- Half of a bumper ring round a pair of drone propellers. It meets walls and trunks before the blades do. No bump force is set; strength is to be tested.
- Datum: the propellers' axis. 0° points away from the craft, and this half covers the positive angles.
- Blade tips: radius 381 mm, above and below the ring's plane.
- Two spoke feet, up to 18 mm high, end at radius 403 at 15° and 135°, with 2.9 mm screws.
- At 180° the arm passes through a sleeve whose side lies at 177.1°. The sleeve's wings, 14 mm high, start at 171° on radius 403, with 2.9 mm screws at 172.5° and 175°.
- At 0° it meets the other half under an outer joint plate reaching 19° to each side, bonded to both halves.
- Every gram counts. 80 a year, outdoors.

The feet and the sleeve's wings set the inner radius at 403 mm, which keeps the band 22 mm outside the blade tips.

The band is a 2 mm strip of 6061-T6, laser-cut with its holes, rolled to the radius and anodised. Rolling needs no tool of its own. The strip is 20 mm high, so it covers the 18 mm feet. It weighs about 1,247 x 20 x 2 mm³ x 0.0027 g/mm³ = 135 g.

It runs from 0.1° to 176.9°. The first end leaves a gap of about 1.4 mm to the other half, which the joint plate bridges. The second end stops about 1.3 mm short of the arm's sleeve.

Four 3.4 mm holes, at 15°, 135°, 172.5° and 175°, pass the screws. The screw in the first also passes the joint plate.

The part in CadQuery (millimetres):

```python
"""Guard band A."""

import math
import cadquery as cq

M3_CLEAR = 3.4
GUARD_R, BAND_T, BAND_H = 403, 2, 20
SPOKE_ANGLES = (15, 135, -105)
BAND_FROM, BAND_TO = 0.1, 176.9
COLLAR_SCREWS = (175, 172.5)


def polar(radius, angle):
    return radius * math.cos(math.radians(angle)), radius * math.sin(math.radians(angle))


def ring_sector(inner, outer, start, end):
    middle = (start + end) / 2
    return (
        cq.Workplane("XY")
        .moveTo(*polar(inner, start))
        .lineTo(*polar(outer, start))
        .threePointArc(polar(outer, middle), polar(outer, end))
        .lineTo(*polar(inner, end))
        .threePointArc(polar(inner, middle), polar(inner, start))
        .close()
    )


def radial(angle, radius):
    """On a circle about z, facing outward."""
    return cq.Workplane(cq.Plane(origin=(*polar(radius, angle), 0), xDir=(0, 0, 1), normal=(*polar(1, angle), 0)))


def band_holes(side):
    return sorted([abs(a) for a in SPOKE_ANGLES if a * side > 0] + list(COLLAR_SCREWS))


side = 1

part = ring_sector(GUARD_R, GUARD_R + BAND_T, *sorted((side * BAND_FROM, side * BAND_TO))).extrude(BAND_H / 2, both=True)
for angle in band_holes(side):
    part = part.cut(radial(side * angle, GUARD_R).circle(M3_CLEAR / 2).extrude(1.5 * BAND_T, both=True))

result = part
```
